The back of a welded outdoor charging post needs one wall that also turns both rear corners and butts against the front shell's 1.5 mm edges, 30 mm ahead of the upright back face. Measured from the ground on the centre line, the post is 240 mm wide at the foot and each side leans out by 46 mm in 1,275; the roof's underside is an arc of 469.8 mm radius that meets this wall 1,207.6 mm up at the seam and 1,188.2 mm up at the back face. An antenna on an M12 stud goes through it 1,120 mm up, about 6 kg of switchgear hangs on its inside, rain and -30 to +50 °C act on it, and 2,000 are needed a year.

The seam decides the sheet: 1.5 mm DC01 butts flush against the front shell and can be welded and dressed level. The blank is laser cut and folded twice, then welded and powder coated with the body.

The back is upright and the sides lean only sideways, so both folds are exactly 90°; only the fold lines converge towards the foot. The inner bend radius is one sheet thickness, which makes the corners 3 mm outside.

The top edge follows the roof's arc along the sides and runs level across the back. Round each corner it climbs by 2 mm between the two, so the roof's weld has no open notch to fill. The laser cuts this edge square to the sheet.

The antenna's hole is 12.3 mm, 0.3 over its stud. The switchgear needs no holes, since its studs are welded on, and the wall stays tight there.

CAD program (FreeCAD, mm):

```python
"""Rear shell. The origin is on the ground, midway between the sides and 100 mm ahead of the back face; y points to the back."""

import math
import FreeCAD as App
import Part
from FreeCAD import Vector

HEIGHT = 1275
FOOT_W, FOOT_D = 240, 200
TOP_W, TOP_D = 332, 270
SHEET = 1.5  # the wall's thickness; every bend's inner radius is one thickness
ROOF_FALL = 85  # one arc, level at the front edge
EAVES_CUT = ((35, 0), (90, 2))  # degrees round a rear corner, and the rise of the wall's top edge there
SEAM_Y = 70  # butt weld between the two shells
FLARE = math.degrees(math.atan((TOP_W - FOOT_W) / 2 / HEIGHT))
ROOF_R = (TOP_D**2 + ROOF_FALL**2) / (2 * ROOF_FALL)
BACK_Y = FOOT_D / 2
BROW_Y = BACK_Y - TOP_D
ANTENNA_Z = 1120


def slope(length, angle):
    return abs(length) * math.tan(math.radians(angle))


def column(inset):
    """The rear half of the flaring column, so far inside the skin, running on past foot and roof."""
    levels = (-20, HEIGHT + 20)
    side = [FOOT_W / 2 + z * math.tan(math.radians(FLARE)) - inset / math.cos(math.radians(FLARE)) for z in levels]
    profile = Part.makePolygon([
        Vector(-side[0], 0, levels[0]),
        Vector(side[0], 0, levels[0]),
        Vector(side[1], 0, levels[1]),
        Vector(-side[1], 0, levels[1]),
        Vector(-side[0], 0, levels[0]),
    ])
    solid = Part.Face(profile).extrude(Vector(0, BACK_Y - inset, 0))
    corners = [e for e in solid.Edges if e.Length > HEIGHT and e.CenterOfMass.y > BACK_Y - inset - 0.01]
    return solid.makeFillet(2 * SHEET - inset, corners)


def under_roof(y):
    """Height of the roof's underside."""
    return HEIGHT - ROOF_R + ((ROOF_R - SHEET) ** 2 - (y - BROW_Y) ** 2) ** 0.5


def walls(start, end, level_from):
    """The skin between two values of y, from the ground up to the roof; its top edge runs level behind level_from."""
    skin = column(0).cut(column(SHEET))
    arc = [Vector(-TOP_W, y, under_roof(y)) for y in (start, (start + level_from) / 2, level_from)]
    roof = Part.Arc(*arc).toShape()
    rest = Part.makePolygon([
        arc[2],
        Vector(-TOP_W, end, under_roof(level_from)),
        Vector(-TOP_W, end, 0),
        Vector(-TOP_W, start, 0),
        arc[0],
    ])
    profile = Part.Face(Part.Wire([roof] + rest.Edges))
    return skin.common(profile.extrude(Vector(2 * TOP_W, 0, 0)))


eaves = under_roof(BACK_Y)
corner = FOOT_W / 2 + slope(eaves, FLARE) - 2 * SHEET
cuts = []
for side in (-1, 1):
    for angle, rise in EAVES_CUT[::side]:
        place = App.Placement(Vector(side * corner, BACK_Y - 2 * SHEET, eaves),
                              App.Rotation(Vector(0, 0, 1), -side * angle))
        points = [(SHEET / 2, rise), (3 * SHEET, rise), (3 * SHEET, 3 * SHEET), (SHEET / 2, 3 * SHEET), (SHEET / 2, rise)]
        cuts.append(Part.makePolygon([place.multVec(Vector(0, y, z)) for y, z in points]))

shell = walls(SEAM_Y, BACK_Y + 1, BACK_Y)
shell = shell.cut(Part.makeLoft(cuts, True, True))  # the top edge is cut square, and follows the roof round the corners
shell = shell.cut(Part.makeCylinder(12.3 / 2, 4 * SHEET, Vector(0, BACK_Y - 3 * SHEET, ANTENNA_Z), Vector(0, 1, 0)))

result = shell
Part.show(result)
```
